On the cover of an outdoor electricity meter box, a small latch must swing by finger and stay at whatever angle it is left; this part is its pivot and joins latch and cover for good. In front of the cover's weather face come the latch, 1.5 mm thick with a 6.4 mm bore, and a wave washer, 12 mm across with a 6.4 mm bore, which is 1.6 mm high when free and should be pressed to about 0.7; behind that face is the cover itself, 1.5 mm of painted steel with a 4.1 mm hole. With 20,000 needed a year, each must stand rain and a hand that pulls the latch forward with 30 N, 38 mm from the pivot's axis, while the latch's opposite edge bears on the cover 7 mm beyond the axis.

A plain rivet would squeeze latch and washer by an unknown amount when it is set. This one has a shoulder that lands on the cover, so the gap is fixed before the tail is formed.

The shoulder is 2.2 mm long: 1.5 for the latch and 0.7 for the pressed washer. At 6.2 mm across it leaves the latch 0.1 mm all round. The 11 mm head reaches 2.3 mm past the washer's bore on every side.

The tail is 4 mm across and 4.9 mm long as headed. The cover takes 1.5 mm of that, and the rest is set into a head 6 mm across and 1.5 mm thick behind it. Prying on the latch pulls with 30 x (38 + 7) / 7 = 193 N, or 193 / 12.6 = 15 MPa in the tail.

Cold heading suits these round steps. Stainless 304 needs no coating, which setting the tail would crack.

The model, in CadQuery:

```python
"""Latch rivet. The shoulder bears on the cover at z = 0."""

import cadquery as cq

T = 1.5
RIVET_HEAD, RIVET_SHOULDER, RIVET_TAIL, RIVET_HEAD_H, RIVET_SET = 11, 6.2, 4, 2, 6
RIVET_GRIP = T + 0.7  # the latch and its wave washer, pressed down from 1.6
RIVET_TAIL_L = T + T * (RIVET_SET / RIVET_TAIL) ** 2
staked = True

rivet = (
    cq.Workplane("XY")
    .circle(RIVET_SHOULDER / 2)
    .extrude(RIVET_GRIP)
    .faces(">Z")
    .workplane()
    .circle(RIVET_HEAD / 2)
    .extrude(RIVET_HEAD_H)
    .faces(">Z")
    .edges()
    .fillet(1)
    .faces("<Z")
    .workplane()
    .circle(RIVET_TAIL / 2)
    .extrude(T if staked else RIVET_TAIL_L)
)
if staked:
    rivet = rivet.faces("<Z").workplane().circle(RIVET_SET / 2).extrude(T)

result = rivet
```
